- Outer ring of a motor's rotor: holds the magnets and closes their magnetic circuit.
- Datum: z aft from the ring's front edge.
- Magnets: 14 arcs, 50 long, 10 wide, 2 thick, outer radius 27.95, bonded from z 1 to 51. The field in the air gap is about 1.05 T.
- Rotor end: a seat 56.09 across, unbroken from z 51 to its rim at z 58. Fingers ahead of the seat take the magnets' torque.
- Around it: a fixed bore of 67, with cooling water in the gap.
- Speed 3,600 rpm; balanced after assembly.
- Sea water on the outside and, through the open front end, on the inside too, with no room for thick coatings.
- 200 a year.

Flux sets both the steel and the wall. Half of one magnet's flux turns each way through the ring: 1.05 T × 5 × 50 mm, spread over 3.5 × 58 mm, is 1.3 T. A ferritic stainless steel such as 430 carries that. A 2 mm wall would need 2.3 T and saturate. Austenitic grades resist the sea better but hardly conduct flux, and plain steel would need paint. Even passivated, 430 pits where sea water stays on it, so the motor must be rinsed inside and out with fresh water after each use.

The bore is 56 mm, which gives 0.09 mm of interference on the rotor end's seat and 0.05 mm for glue behind the magnets. With the 3.5 mm wall the outside is 63 mm, so 2 mm of water remains all round.

The ring is 58 mm long and stops on the rim. It is turned from tube, which saves boring out a solid bar, and is then passivated. Chamfers of 0.5 mm at both ends of the bore help the press. Ten notches, 8.5 mm wide and 2.5 mm deep, are milled in the rear edge.

The model, in build123d:

```python
"""Rotor ring. z runs aft, and the ring's front edge is at z = -13.5."""

from build123d import *

ROTOR_D = 63
RING_X = -13.5
RING_BORE = 56
BAND_X = 44.5  # the rotor end's rim, on which the ring stops
RING_NOTCHES, NOTCH_W, NOTCH_L, NOTCH_ANGLE = 10, 8.5, 2.5, 27  # in the ring's rear end
LEAD_IN = 0.5


def turned(outline):
    """The half section (radius, z) of a piece that is round about z."""
    with BuildSketch(Plane.XZ) as section:
        Polygon(*outline, align=None)
    return section.sketch


outer, inner = ROTOR_D / 2, RING_BORE / 2
with BuildPart() as ring:
    revolve(turned([(inner + LEAD_IN, RING_X), (outer - LEAD_IN, RING_X), (outer, RING_X + LEAD_IN), (outer, BAND_X), (inner + LEAD_IN, BAND_X), (inner, BAND_X - LEAD_IN), (inner, RING_X + LEAD_IN)]), Axis.Z)
    with BuildSketch(Plane.XY.offset(BAND_X)):
        with PolarLocations((outer + inner) / 2, RING_NOTCHES, NOTCH_ANGLE):
            Rectangle(6, NOTCH_W)
    extrude(amount=-NOTCH_L, mode=Mode.SUBTRACT)

result = ring.part
```
